- Rear foot of a drone's launch rail. It stands on soil and stops the rail from sliding back at launch; 200 a year.
- Datum: the rail's rear end (y forward) and the underside of its top wall (z up), x from the middle, mm.
- The rail is a box with a bore 86 wide and 96 high. Its walls are 2 thick.
- Four M6 screws come down through the top wall at x = ±17, y = 20 and 50. They also hold the launch latch, and must find their thread here.
- A winch fills the bore from y = 4 on, below z = -17. Its 13 mm hexagon comes out rearward at x = 24, z = -80, and must stay reachable.
- The rail climbs forward at 16 degrees. Ground lies 107 below its lower rear edge.
- Recoil: 1,300 N rearward. Outdoors, in mud.

One bent plate can do it all: a flange under the top wall, an upright across the rail's end, and a toe that digs in. It is 82 mm wide to enter the bore, and the upright bears on the end of the lower wall.

The toe's tip is 92 mm below that wall, so 1,300 N bends the upright with 120 N·m there. The worst section is at the 20 mm hole for the hexagon, where 98 N·m meets only 62 mm of width. At 8 mm thickness that gives 148 MPa, against a yield of about 190. At 6 mm it would be 263 MPa and fail. The 8 mm flange also gives the M6 screws their thread.

5052 bends at a 14 mm inside radius, where 6061-T6 would risk cracking. The bend passes 2.8 mm from the winch's corner. The toe slopes back 46 degrees, with 30 mm corners. Powder coat keeps the mud off the metal.

CAD program (build123d, mm):

```python
"""Foot. Bent plate: a flange in the rail, an upright over the rail's end, and a toe that digs in against the recoil.

The brief's datum, the rail's rear end and the underside of its top wall, lies at y = -196, z = -258 here.
"""

from math import cos, radians, sin, tan
from build123d import *

SIDES = (1, -1)  # right, left
RAIL_WALL = 2
RAIL_TOP = -256
RAIL_Y = (-196, 1388, 2555)  # rear end, splice, front end
LATCH_BOLTS = (34, 30)
LATCH_BOLT_Y = -161
FOOT_T, FOOT_W, FOOT_R, FOOT_FLANGE, FOOT_DROP, FOOT_KNEE, FOOT_TOE, TOE_R = 8, 82, 14, 66, 122, 46, 97, 30
WORM_AT = (24, -338)
WORM_HOLE = 20


def upright(x):
    """Place of a flat piece drawn in y and z, from x toward the right."""
    return Plane.YZ.offset(x).location


def across(y):
    """Place of a flat piece drawn in x and z, from y toward the rear."""
    return Pos(0, y, 0) * Rot(90, 0, 0)


def grid(size):
    return [(i * size[0] / 2, j * size[1] / 2) for j in SIDES for i in SIDES]


LATCH_SCREWS = [(x, LATCH_BOLT_Y + y) for x, y in grid(LATCH_BOLTS)]
FOOT_Z = RAIL_TOP - RAIL_WALL  # the foot's flange lies under the rail's top wall
FOOT_Y = RAIL_Y[0]  # the inner face of its upright bears on the rail's end
TOE = (FOOT_Y - FOOT_TOE * sin(radians(FOOT_KNEE)), FOOT_Z - FOOT_DROP - FOOT_TOE * cos(radians(FOOT_KNEE)))
LOW = (Align.CENTER, Align.CENTER, Align.MIN)


def outline(points, radii=None):
    """A polygon; radii rounds its corners, all alike or one number a corner."""
    radii = radii if isinstance(radii, (list, tuple)) else [radii] * len(points)
    with BuildSketch() as shape:
        with BuildLine():
            Polyline(*points, close=True)
        make_face()
        for point, radius in zip(points, radii):
            if radius:
                fillet(shape.vertices().sort_by_distance((*point, 0))[0], radius)
    face = shape.sketch.face()
    return face if face.normal_at().Z > 0 else -face


inner = [(RAIL_Y[0] + FOOT_FLANGE, FOOT_Z - FOOT_T), (FOOT_Y, FOOT_Z - FOOT_T), (FOOT_Y, FOOT_Z - FOOT_DROP), TOE]
a = radians(FOOT_KNEE)
outer = [(TOE[0] - FOOT_T * cos(a), TOE[1] + FOOT_T * sin(a)), (FOOT_Y - FOOT_T, FOOT_Z - FOOT_DROP + FOOT_T * tan(a / 2)), (FOOT_Y - FOOT_T, FOOT_Z), (inner[0][0], FOOT_Z)]
with BuildPart() as foot:
    extrude(upright(0) * outline(inner + outer, [0, FOOT_R, FOOT_R + FOOT_T, 0, 0, FOOT_R, FOOT_R + FOOT_T, 0]), FOOT_W / 2, both=True)
    fillet([e for e in foot.edges() if abs(e.length - FOOT_T) < 0.01 and e.center().Z < TOE[1] + FOOT_T], TOE_R)
    with Locations(*[(x, y, FOOT_Z) for x, y in LATCH_SCREWS]):
        Hole(3, FOOT_T + 1)  # M6
    with Locations(across(FOOT_Y + 1) * Pos(*WORM_AT)):  # the winch's drive
        Cylinder(WORM_HOLE / 2, FOOT_T + 2, align=LOW, mode=Mode.SUBTRACT)

result = foot.part
```
